Background: a robot's shin is open at the back, where two motors and their wiring sit. A removable cover has to close it and finish the rear of the knee. Datum: knee axis on the shin's middle plane; x sideways, y backward, z up, in mm.

- Shin frame: flat seam at y 18, down to z −208, 95 wide at the top and 65 at the bottom. M3 inserts at x ±34, z −116 and x ±22, z −196.
- Front knee cover: meets this one at y 0, Ø120, with M3 inserts at x ±45, z 49.
- Metal knee plates at x ±46 to ±52: 39 radius, with a 38 wide tail down to z −106.
- Motors: Ø56, axes at z −82.5 and −150.5. Their plugs reach y 38.5, and they need air.
- A Ø5.5 lead enters at x ±22, z −42.
- The thigh, Ø90 and 70 wide, turns between the knee plates. Behind the knee, its shell sweeps all beyond 65 from the axis.
- 20 a year.

The cover bears no load, but it is curved and must match its neighbours. PA12 from powder suits that without a mould.

The calf is a shell with a 2.4 mm wall. Its back bulges to y 45.5, which leaves about 4 mm behind the plugs. Ten slots of 30 × 4 mm, five behind each motor, let warm air out. Two notches, 12 mm wide and about 13 mm deep, run from the shell's upper edge down to z −57 and pass the lead on either side, so one cover fits both legs.

At the top it grows two cheeks of 60 mm radius, 79 mm apart inside, so the thigh turns between them. They stay 5 mm inside the sweep of its shell. Cut-outs with 0.3 mm play fit round the knee plates.

Four screws reach the frame through Ø10 posts, and two more join the cheeks to the front cover. All go in from behind, so the cover pulls straight back and the leg stays assembled.

The part in FreeCAD (millimetres):

```python
"""Calf cover. Closes the back of the shin, and carries the rear halves of the knee's cheeks."""

import math
import FreeCAD as App
import Part
from FreeCAD import Vector

SHIN = 295
CLEAR = {2.5: 2.9, 3: 3.4, 4: 4.5, 5: 5.5, 6: 6.6, 8: 9.0}
COUNTERBORE = {2.5: 5.0, 3: 6.0, 4: 7.5, 5: 9.0, 8: 14.0}
PRINT_GAP = 0.3  # play round a printed piece
KNEE_PLATE_R = 39
TAIL_W = 38
TAIL_END = -106
COVER_R = 60
COVER_GAP_X = 39.5  # half the room between its cheeks
COVER_SIDE, COVER_CREASE = [(52, 39.3), (50.3, 53), (45, 60)], 1.5  # x, radius; the two edges of its bevel
CHEEK_SCREWS = [(s * 45, 49) for s in (1, -1)]  # join the knee cover to the calf cover
CHEEK_SEAT = 5
SHIN_SEAM = 18
CALF_END = -208
CALF_WALL = 2.4
SHIN_ROWS = [
    (-246, 29.3, -25, 17, 4, 8), (-222, 30.8, -26.3, 25, 4, 12), (-198, 33.8, -27.6, 35.5, 4.5, 17), (-174, 37, -28, 42.5, 5, 21),
    (-150, 40.3, -28, 45, 5, 22), (-126, 43.7, -28, 45.5, 5.5, 23), (-102, 46.5, -28, 45.5, 6, 23), (-78, 47.3, -28, 45, 6, 23),
    (-54, 47.5, -28, 43, 6, 23), (-30, 47.5, -28, 38, 6, 23)
]
CRANK_Z = (-82.5, -150.5)
SHIN_TIE_AT = (22, 35, -47.5)
CALF_CABLE_WAYS = (12, 30, 5, [(s * SHIN_TIE_AT[0], -42) for s in (1, -1)])
CALF_VENTS = (30, 4, 1.9, [(0, z + 9 * k) for z in CRANK_Z for k in range(-2, 3)])  # behind the ankle actuators
CALF_SCREWS = [(s * x, z) for s in (1, -1) for x, z in ((34, -116), (22, -196))]

X_AXIS = Vector(1, 0, 0)
Y_AXIS = Vector(0, 1, 0)


def counterbored(points, thread, depth, seat):
    """Tools for counterbored holes that go down from y = 60, at (x, z) points."""
    tools = []
    for x, z in points:
        mouth = Vector(x, 60, z)
        tools.append(Part.makeCylinder(CLEAR[thread] / 2, depth, mouth, -Y_AXIS))
        tools.append(Part.makeCylinder(COUNTERBORE[thread] / 2, seat, mouth, -Y_AXIS))
    return tools


def block(x, y, z):
    """A box between two values of each axis."""
    return Part.makeBox(x[1] - x[0], y[1] - y[0], z[1] - z[0], Vector(x[0], y[0], z[0]))


def outline(points, z=0):
    """A closed polygon wire; a third number rounds that corner."""
    corners = []
    for i, (x, y, *radius) in enumerate(points):
        corner = Vector(x, y, z)
        if radius:
            r = radius[0]
            before = (Vector(*points[i - 1][:2], z) - corner).normalize()
            after = (Vector(*points[(i + 1) % len(points)][:2], z) - corner).normalize()
            half = before.getAngle(after) / 2
            reach = r / math.tan(half)
            middle = corner + (before + after).normalize() * (r / math.sin(half) - r)
            corners.append([corner + before * reach, middle, corner + after * reach])
        else:
            corners.append([corner])
    edges = []
    for corner, following in zip(corners, corners[1:] + corners[:1]):
        edges.append(Part.LineSegment(corner[-1], following[0]).toShape())
        if len(following) == 3:
            edges.append(Part.Arc(*following).toShape())
    return Part.Wire(edges)


def both_sides(points):
    """A right half, with its mirror image after it."""
    return points + [(-p[0], *p[1:]) for p in reversed(points)]


def pads(width, height, radius, points):
    """Rounded rectangles at (x, z) points, extruded along y from 0 to 60."""
    solids = []
    for x, z in points:
        left, right = x - width / 2, x + width / 2
        low, high = z - height / 2, z + height / 2
        wire = outline([(left, low, radius), (right, low, radius), (right, high, radius), (left, high, radius)])
        face = Part.Face(wire).rotated(Vector(), X_AXIS, 90)
        solids.append(face.extrude(Vector(0, 60, 0)))
    return solids


def knee_plate(gap=0):
    """A disc with a round-ended arm that runs down along z, extruded along x from -60 to 60."""
    radius, half, blend = KNEE_PLATE_R + gap, TAIL_W / 2 + gap, 25 - gap
    straight = TAIL_END - gap + half
    hub = Vector(-60, 0, 0)
    centre = Vector(-60, half + blend, -math.sqrt((radius + blend) ** 2 - (half + blend) ** 2))
    touch = hub + (centre - hub) * (radius / (radius + blend))
    foot = Vector(-60, half, centre.z)
    middle = centre + ((touch - centre) + (foot - centre)).normalize() * blend
    right = [touch, middle, foot, Vector(-60, half, straight)]
    left = [Vector(p.x, -p.y, p.z) for p in right]
    edges = [
        Part.Arc(left[0], Vector(-60, 0, radius), right[0]),
        Part.Arc(right[0], right[1], right[2]),
        Part.LineSegment(right[2], right[3]),
        Part.Arc(right[3], Vector(-60, 0, straight - half), left[3]),
        Part.LineSegment(left[3], left[2]),
        Part.Arc(left[2], left[1], left[0]),
    ]
    return Part.Face(Part.Wire([e.toShape() for e in edges])).extrude(Vector(120, 0, 0))


def knee_barrel():
    """The rear half of the barrel, about x."""
    half = [(COVER_SIDE[0][0], 0), *COVER_SIDE]
    wire = outline(both_sides([half[0], half[1], (*half[2], COVER_CREASE), (*half[3], COVER_CREASE)]))
    profile = Part.Face(wire).rotated(Vector(), X_AXIS, -90)
    return profile.revolve(Vector(), X_AXIS, 180)


CALF_SEAT = SHIN_SEAM + 3


def shin_body(inset):
    sections = []
    for z, half, front, back, front_r, back_r in SHIN_ROWS:
        sections.append(outline(
            both_sides([(half - inset, front + inset, front_r - inset / 2), (half - inset, back - inset, back_r - inset)]),
            z + inset / 4
        ))
    return Part.makeLoft(sections, True, False, False, 8)


cheeks = knee_barrel().cut(block((-COVER_GAP_X, COVER_GAP_X), (-70, 70), (-70, 70)))

room = shin_body(CALF_WALL)
room = room.cut([Part.makeCylinder(5, 60, Vector(x, 0, z), Y_AXIS) for x, z in CALF_SCREWS])
room = room.cut(block((-60, 60), (-60, 60), (-SHIN, CALF_END + PRINT_GAP + CALF_WALL)))

cover = shin_body(0).common(block((-60, 60), (SHIN_SEAM, 60), (CALF_END + PRINT_GAP, 0)))
cover = cover.cut(room)
cover = cover.cut(Part.makeCylinder(COVER_R + PRINT_GAP, 2 * COVER_GAP_X, Vector(-COVER_GAP_X, 0, 0), X_AXIS))
cover = cover.fuse(cheeks).removeSplitter()
cover = cover.cut(knee_plate(PRINT_GAP))
# knee cover screws
cover = cover.cut(counterbored(CHEEK_SCREWS, 3, 60, 60 - CHEEK_SEAT))
cover = cover.cut(pads(*CALF_CABLE_WAYS) + pads(*CALF_VENTS))
# frame screws
cover = cover.cut(counterbored(CALF_SCREWS, 3, 60 - SHIN_SEAM, 60 - CALF_SEAT))

result = cover.removeSplitter()
Part.show(result)
```
